A thin aluminium deck is dropped onto a milling fixture by hand, and this pin sets its position in x and y. A second pin elsewhere stops it turning. Datum: the nest's top face on the pin's axis.

- Deck: 0.5 mm thick, lying on the nest, with a 16 mm square opening over the pin.
- Repeat position at this pin: ±0.05 mm.
- The deck may arrive up to 2 mm off and must find its own way down.
- Nest: 20 mm thick with a 16 mm through hole. On the underside is a recess 20 mm in diameter and 3.5 mm deep, closed by another plate.
- Above, a clearance hole 18 mm in diameter reaches 9 mm up.
- Side load: up to 300 N from the cutter.
- Hundreds of decks a day, wet; 50 pins a year.

The deck's edge rubs this pin at every load, so it is O1 tool steel, turned, hardened and ground.

The locating land is 15.95 mm in diameter, which gives ±0.025 mm in the 16 mm opening. It reaches only 1.5 mm above the nest, enough for a 0.5 mm deck and short enough that the sheet doesn't bind. Above it the nose tapers to 8 mm at a height of 8 mm. That catches 4 mm of error, twice what is asked, and stays inside the clearance above.

The seat is 16.03 mm, a press fit in the nest. A short taper between seat and land keeps the press fit clear of the top face. The collar, 19 mm in diameter and 3 mm high, stops the pin at its height, and the plate below shuts it in. 300 N is slight for a 16 mm pin.

The part in build123d (millimetres):

```python
"""Round locator."""

from build123d import *

LEAD_IN = 0.5
PLAY = 0.05  # off a shaft's diameter
PRESS = 0.03
NEST_T = 20
KEY_W = 16
LOCATOR_D, LOCATOR_LAND, LOCATOR_TIP_D, LOCATOR_H = KEY_W, 1.5, 8, 8  # the nose catches 4 mm of error; the deck may arrive 2 mm off
COLLAR = 3
COLLAR_H = 3
SINK_H = 3.5
PIN_GRIP = NEST_T - SINK_H
PIN_SEAT_L = PIN_GRIP - 3 * LEAD_IN


def half_section(*points):
    """A closed outline of (radius, z), to be revolved about z."""
    return Plane.XZ * Face(Wire.make_polygon([(r, z, 0) for r, z in points]))


def collared_pin(d, play, land, nose):
    """Half section of a pin with a collar, a press seat, a land and a tapered nose; z = 0 is the collar's shoulder."""
    collar, seat, r = (d + COLLAR) / 2, (d + PRESS) / 2, (d - play) / 2
    return [(0, -COLLAR_H), (collar, -COLLAR_H), (collar, 0), (seat, 0), (seat, PIN_SEAT_L - 2 * LEAD_IN), (r, PIN_SEAT_L), (r, PIN_GRIP + land),
            *[(across / 2, PIN_GRIP + height) for across, height in nose], (0, PIN_GRIP + nose[-1][1])]


LOCATOR_PIN = (LOCATOR_D, PLAY, LOCATOR_LAND, [(LOCATOR_TIP_D, LOCATOR_H)])

with BuildPart() as pin:
    revolve(half_section(*collared_pin(*LOCATOR_PIN)), Axis.Z)

result = pin.part
```
